A charging socket on a post's side needs a cover that a fingertip lifts by 105° and a spring shuts, proof against IK10 blows, sun and frost. From the socket's axis and the wall's face: the bezel is flat to radius 48 mm at 12.5 mm out; a 4 mm hinge pin lies 36 mm up and 17 mm out, in two lugs 13.8 to 18 mm either side of the middle; a 1 mm spring leg enters 7.5 mm left of the middle, 14.1 mm out. A silicone ring seal must be held by its collar, radii 23.4 to 25.4, from 13.8 to 19.9 mm out. When open, the cover lands on four flats beside the pin, 4.7 mm from its axis: two 4.2 x 2 mm and two 3.6 x 2.3 mm, centred 4.5 and 5.2 mm along the cover's back. There 60 N at the free edge must be borne; 2,000 a year.

Blows in frost call for polycarbonate, and the hinge, dome and seal seat in one piece call for a mould. The dome is 45 mm in radius with a 3.2 mm wall, and its crown sheds a blow better than a flat lid. Its edge stays 0.5 mm off the bezel, so only the seal touches.

The back is cut straight just below the pin. It carries four knuckles, one on each side of each lug with 0.3 mm of room, bored 4.2 mm to turn freely. The same straight back meets the stops: 60 x 81 / 4.8 is about 1,000 N, and over 33 mm² of flats that makes 30 MPa, half of what polycarbonate yields at.

Two thin ribs leave a groove 1.6 mm wide, which squeezes the seal's 2 mm collar by 20% and holds it without glue. A 1.4 mm hole takes the spring's leg. A notch 18 mm wide at its mouth and 5.5 mm high under the lower edge lets a fingertip in.

The model, in CadQuery:

```python
"""Flap."""

from math import acos, atan2, cos, hypot, radians, sin, sqrt, tan
import cadquery as cq

DRAFT, FINE_DRAFT = 1, 0.6  # degrees
ROOT_R = 0.6
BEZEL_R = 51
FLAP_R, FLAP_EDGE_H, FLAP_CROWN_H = 45, 13, 26.3
FLAP_CROWN_R, FLAP_CROWN_ARC = 180, 11  # after so many degrees the crown turns down to the edge
HINGE_Y, HINGE_H, HINGE_PIN = 36, 17, 4
HINGE_PIN_L = 46
KNUCKLE_BORE = HINGE_PIN + 0.2
LUG_R = 4.2
KNUCKLE_R = 4
KNUCKLE_TOPS = (22.5, 20)
KNUCKLE_XS = ((8.7, 13.5), (18.3, HINGE_PIN_L / 2))
FLAP_WALL = 3.2
FINGER_NOTCH, NOTCH_LEAN = (17, 10, 5.5), 5  # under the lower edge, 6 clear of the bezel; its sides lean by so many degrees
SEAL_GROOVE, SEAL_RIB_H, SEAL_RIB_T = (23.6, 25.2), 16, 1.2  # radii between the two ribs that hold the seal
SPRING_WIRE, SPRING_D, SPRING_COILS, SPRING_PITCH = 1, 5.8, 13, 1.15
SPRING_L = SPRING_COILS * SPRING_PITCH
SPRING_LEG_H = HINGE_H - SPRING_D / 2
SPRING_EYE, SPRING_EYE_D = (-SPRING_L / 2, SPRING_LEG_H + 0.2), SPRING_WIRE + 0.4  # x and z of the leg's hole in the flap
HEEL_Y, HEEL_WALL = HINGE_Y - LUG_R - 0.4, 2.5  # the flap's straight back, which carries the knuckles


def slope(length, angle=DRAFT):
    return abs(length) * tan(radians(angle))


def knuckle(root, top):
    """The outline (y, z) of a knuckle, from its root in the heel round the hinge pin."""
    y, z = root - HINGE_Y, top - HINGE_H
    angle = atan2(z, y) - acos(KNUCKLE_R / hypot(y, z))  # where the upper side leaves the round
    return (
        cq.Workplane("YZ")
        .moveTo(root, FLAP_EDGE_H)
        .lineTo(HINGE_Y, HINGE_H - KNUCKLE_R)
        .radiusArc((HINGE_Y + KNUCKLE_R * cos(angle), HINGE_H + KNUCKLE_R * sin(angle)), -KNUCKLE_R)
        .lineTo(root, top)
        .close()
    )


def hinge_leaves(profile, xs, widest):
    """Two leaves of this outline (y, z), between those distances from the middle, drafted both ways from that height."""
    lean = slope(HINGE_H, FINE_DRAFT)
    sides = (
        cq.Workplane("XZ", origin=(0, 0, widest))
        .polyline([(xs[0], 0), (xs[0] + lean, -HINGE_H), (xs[1] - lean, -HINGE_H), (xs[1], 0), (xs[1] - lean, HINGE_H), (xs[0] + lean, HINGE_H)])
        .close()
        .extrude(-BEZEL_R)
    )
    return profile.extrude(HINGE_PIN_L).intersect(sides).mirror("YZ", union=True)


def rib_root(foot, side, radius, centre_z):
    """Where the round at a rib's root meets the crown (angle from the top) and the rib's flank (radius, z).

    The flank starts at the radius foot; side is -1 for the rib's inner flank and 1 for its outer one.
    """
    draft = radians(DRAFT)
    lean = side * tan(draft)
    start = foot + lean * (centre_z - SEAL_RIB_H) + side * ROOT_R / cos(draft)
    square = 1 + lean**2
    rise = (sqrt(square * (radius - ROOT_R) ** 2 - start**2) - start * lean) / square
    r, z = start + lean * rise, centre_z + rise  # the round's centre
    return atan2(r, rise), (r - side * ROOT_R * cos(draft), z + ROOT_R * sin(draft))


def dome(inset, ribs=()):
    """The flap's crowned form with its straight heel, so far inside its skin, less the ribs that start at these radii."""
    radius, centre_z = FLAP_CROWN_R - inset, FLAP_CROWN_H - FLAP_CROWN_R

    def crown(angle):
        return radius * sin(angle), centre_z + radius * cos(angle)

    profile, angle = cq.Workplane("XZ").moveTo(*crown(0)), 0
    for inner in ribs:
        outer = inner + SEAL_RIB_T
        before, inner_top = rib_root(inner, -1, radius, centre_z)
        after, outer_top = rib_root(outer, 1, radius, centre_z)
        profile = (
            profile.threePointArc(crown((angle + before) / 2), crown(before))
            .radiusArc(inner_top, ROOT_R)
            .lineTo(inner, SEAL_RIB_H)
            .lineTo(outer, SEAL_RIB_H)
            .lineTo(*outer_top)
            .radiusArc(crown(after), ROOT_R)
        )
        angle = after
    end = radians(FLAP_CROWN_ARC)
    solid = (
        profile.threePointArc(crown((angle + end) / 2), crown(end))
        .tangentArcPoint((FLAP_R - inset, FLAP_EDGE_H), relative=False)
        .lineTo(0, FLAP_EDGE_H)
        .close()
        .revolve(360, (0, 0, 0), (0, 1, 0))
    )
    back = HEEL_Y - HEEL_WALL * inset / FLAP_WALL
    before_heel = (
        cq.Workplane("YZ")
        .polyline([
            (-BEZEL_R, 0),
            (back + slope(FLAP_EDGE_H), 0),
            (back - slope(2 * FLAP_EDGE_H), 3 * FLAP_EDGE_H),
            (-BEZEL_R, 3 * FLAP_EDGE_H),
        ])
        .close()
        .extrude(BEZEL_R, both=True)
    )
    return solid.intersect(before_heel)


def finger_notch():
    width, deep, high = FINGER_NOTCH
    spread = 2 * slope(2 * high, NOTCH_LEAN)
    return (
        cq.Workplane("XY", origin=(0, -FLAP_R, FLAP_EDGE_H - high))
        .rect(width + spread, 2 * deep + spread)
        .extrude(2 * high, taper=NOTCH_LEAN)
    )


arm_root = HEEL_Y - HEEL_WALL / 2

# hollow, but for the ribs that hold the seal
flap = dome(0).cut(dome(FLAP_WALL, (SEAL_GROOVE[0] - SEAL_RIB_T, SEAL_GROOVE[1])))

for xs, top in zip(KNUCKLE_XS, KNUCKLE_TOPS):

    def at_root(edge):
        """Whether the edge is one where these knuckles meet the heel, above the flap's lower edge."""
        centre = edge.Center()
        return xs[0] < abs(centre.x) < xs[1] and abs(centre.y - HEEL_Y) < ROOT_R and centre.z > FLAP_EDGE_H + 1

    flap = flap.union(hinge_leaves(knuckle(arm_root, top), xs, HINGE_H))
    flap = flap.edges().filter(at_root).fillet(ROOT_R)

flap = flap.cut(cq.Workplane("YZ", origin=(0, HINGE_Y, HINGE_H)).circle(KNUCKLE_BORE / 2).extrude(HINGE_PIN_L, both=True))

# for the spring's leg
flap = flap.cut(
    cq.Workplane("XZ", origin=(SPRING_EYE[0], HEEL_Y, SPRING_EYE[1]))
    .circle(SPRING_EYE_D / 2)
    .extrude(HEEL_WALL + 0.5, both=True)
)

flap = flap.cut(finger_notch().faces(">Z").edges("|Y").fillet(2 * ROOT_R))

# the heel's inner face runs into the crown with a round
heel = flap.faces(cq.selectors.NearestToPointSelector((0, HEEL_Y - HEEL_WALL, HINGE_H))).val()
flap = flap.newObject([edge for edge in heel.outerWire().Edges() if edge.geomType() != "LINE"]).fillet(ROOT_R)

result = flap
```
